Half of the side cover for a cable drum on an underwater scanner. An energy chain rolls up in the drum and mustn't climb out or snag.

Measure from the drum's centre and from the face of the metal plate that the cover lies on; angles run from the middle of the half.
- Six posts with M6 threads clamp it: radius 362, ±15°, ±45°, ±75°.
- At radius 283 and the same angles, M6 nuts, 11.6 across corners, sit on the metal plate; their screws end 9 mm from its face.
- The chain's near side runs 14 mm from the face, between radii 256 and 342.
- The drum's outer wall, radius 374 to 380, ends 16 mm from the face.
- A towing sleeve sweeps out to radius 267.5. The chain's bracket at its end, 5 to 14 mm from the face, sweeps out to 268.2.

The other half meets it on a diameter. There is no load beyond the chain's rubbing. Twelve a year, in seawater.

Two depths settle the thickness: the screws end at 9 mm and the chain starts at 14. A plate of 10 mm buries the screws and leaves the chain 4 mm, too little for it to climb out. The nuts sit in 16 mm holes, so they clamp metal and not plastic.

PP slides against the chain, ignores seawater and is lighter than water. It is routed from flat plate, with the small holes drilled in a jig.

The outer radius of 374 matches the inside of the drum's wall. The bore is 270, which clears the towing sleeve by 2.5 mm and the chain's bracket by 1.8. That leaves most of the chain's innermost run uncovered, but most of the loop and all of the outer run are behind the cheek. The cut stops 0.5 short of the diameter, so the halves part freely.

CAD program (FreeCAD, mm):

```python
"""Drum cheek."""

import math
import FreeCAD as App
import Part
from FreeCAD import Vector

CLEAR = {3: 3.4, 4: 4.5, 5: 5.5, 6: 6.6, 8: 9, 10: 11, 12: 13.5}
SPLIT_GAP = 0.5
RING_BORE_R = 270
RING_BOLT_R = 283
RING_BOLTS = [-75, -45, -15, 15, 45, 75]
VALLEY_R = 362
CHEEK_T = 10
CHEEK_R = 374


def sin(degrees):
    return math.sin(math.radians(degrees))


def cos(degrees):
    return math.cos(math.radians(degrees))


def polar(r, angle):
    return Vector(r * cos(angle), r * sin(angle), 0)


def holes(d, points):
    return [Part.makeCylinder(d / 2, CHEEK_T, p) for p in points]


def half_ring(outer_r, inner_r, gap):
    y_out = math.sqrt(outer_r**2 - gap**2)
    y_in = math.sqrt(inner_r**2 - gap**2)
    a, b = Vector(gap, -y_out, 0), Vector(gap, y_out, 0)
    c, d = Vector(gap, y_in, 0), Vector(gap, -y_in, 0)
    return Part.Face(Part.Wire([
        Part.Arc(a, Vector(outer_r, 0, 0), b).toShape(),
        Part.LineSegment(b, c).toShape(),
        Part.Arc(c, Vector(inner_r, 0, 0), d).toShape(),
        Part.LineSegment(d, a).toShape(),
    ]))


part = half_ring(CHEEK_R, RING_BORE_R, SPLIT_GAP).extrude(Vector(0, 0, CHEEK_T))
part = part.cut(
    holes(CLEAR[6], [polar(VALLEY_R, a) for a in RING_BOLTS])
    + holes(16, [polar(RING_BOLT_R, a) for a in RING_BOLTS])  # the nuts seat on the metal plate
)

result = part
Part.show(result)
```
